This piece carries the front axle of a toy car and is turned by hand to steer it. It lies flat on the car's floor plate and swings 25° each way about a vertical M2 screw, which is its datum. Nuts on top clamp it, and the friction holds the setting.

At each end stands a steel angle bracket 6.5 mm wide. Its outer face is 18.5 mm from the pivot, and an M2 screw 12 mm from the pivot holds it down. The wheel hubs begin at 18.8 mm. Behind the pivot a cell holder 13 mm wide starts at 11.5 mm and must stay clear at full lock. The 6 mm pivot screw also passes a 1.5 mm floor plate and two 1 mm nuts, and needs a little thread left over.

With a hand on the panel, the front wheels, 23 mm out, carry about 2 N together. 30,000 a year, for indoor and playground use.

A flat bar does this job. I make it 37 mm long, so its ends lie flush with the outer faces of the brackets and stay 0.3 mm short of the hubs.

It is 11 mm wide. At 25° its rear edge reaches 5.5/cos 25° + 6.5 x tan 25° = 9.1 mm back at the holder's corner, which leaves 2.4 mm. The width also gives the clamped joint a broad face to rub on.

Thickness is 1.5 mm. With the floor plate and nuts that uses 5 mm of the screw and leaves 1 mm of thread. The axle turns loose in both brackets, so each wheel's 1 N reaches the bar there, 18 mm out. Bending at the pivot hole is 1 N x 18 mm over 3.3 mm³, about 5.5 MPa, which is little for ABS.

It is injection moulded with three 2.2 mm holes in line, 1° of draft round the edge and 1 mm corners. It is the same either way round, so a child can't fit it backwards.

The part in FreeCAD (millimetres):

```python
"""Beam."""

import math

import FreeCAD as App
import Part
from FreeCAD import Vector

PLATE = 1.5  # thickness of this bar and of the floor plate
DRAFT = 1
M2_HOLE = 2.2
LONG_LEG_HOLE = 6.5  # from a bracket's outer face to the screw that holds it down
BEAM_L = 37
BEAM_W = 11
BEAM_CORNER_R = 1
FRONT_BRACKET_Y = BEAM_L / 2
FRONT_BOLT_Y = FRONT_BRACKET_Y - LONG_LEG_HOLE


def outline(z, inset):
    """Rounded rectangle at height z, drawn in by inset on every side."""
    x = BEAM_W / 2 - BEAM_CORNER_R
    y = BEAM_L / 2 - BEAM_CORNER_R
    r = BEAM_CORNER_R - inset
    up = Vector(0, 0, 1)
    return Part.Wire([
        Part.makeLine(Vector(x + r, -y, z), Vector(x + r, y, z)),
        Part.makeCircle(r, Vector(x, y, z), up, 0, 90),
        Part.makeLine(Vector(x, y + r, z), Vector(-x, y + r, z)),
        Part.makeCircle(r, Vector(-x, y, z), up, 90, 180),
        Part.makeLine(Vector(-x - r, y, z), Vector(-x - r, -y, z)),
        Part.makeCircle(r, Vector(-x, -y, z), up, 180, 270),
        Part.makeLine(Vector(-x, -y - r, z), Vector(x, -y - r, z)),
        Part.makeCircle(r, Vector(x, -y, z), up, 270, 360),
    ])


inset = PLATE * math.tan(math.radians(DRAFT))
beam = Part.makeLoft([outline(0, inset), outline(PLATE, 0)], True, True)
for y in (-FRONT_BOLT_Y, 0, FRONT_BOLT_Y):  # pivot and both brackets
    beam = beam.cut(Part.makeCylinder(M2_HOLE / 2, PLATE + 2, Vector(0, y, -1)))

result = beam
Part.show(result)
```
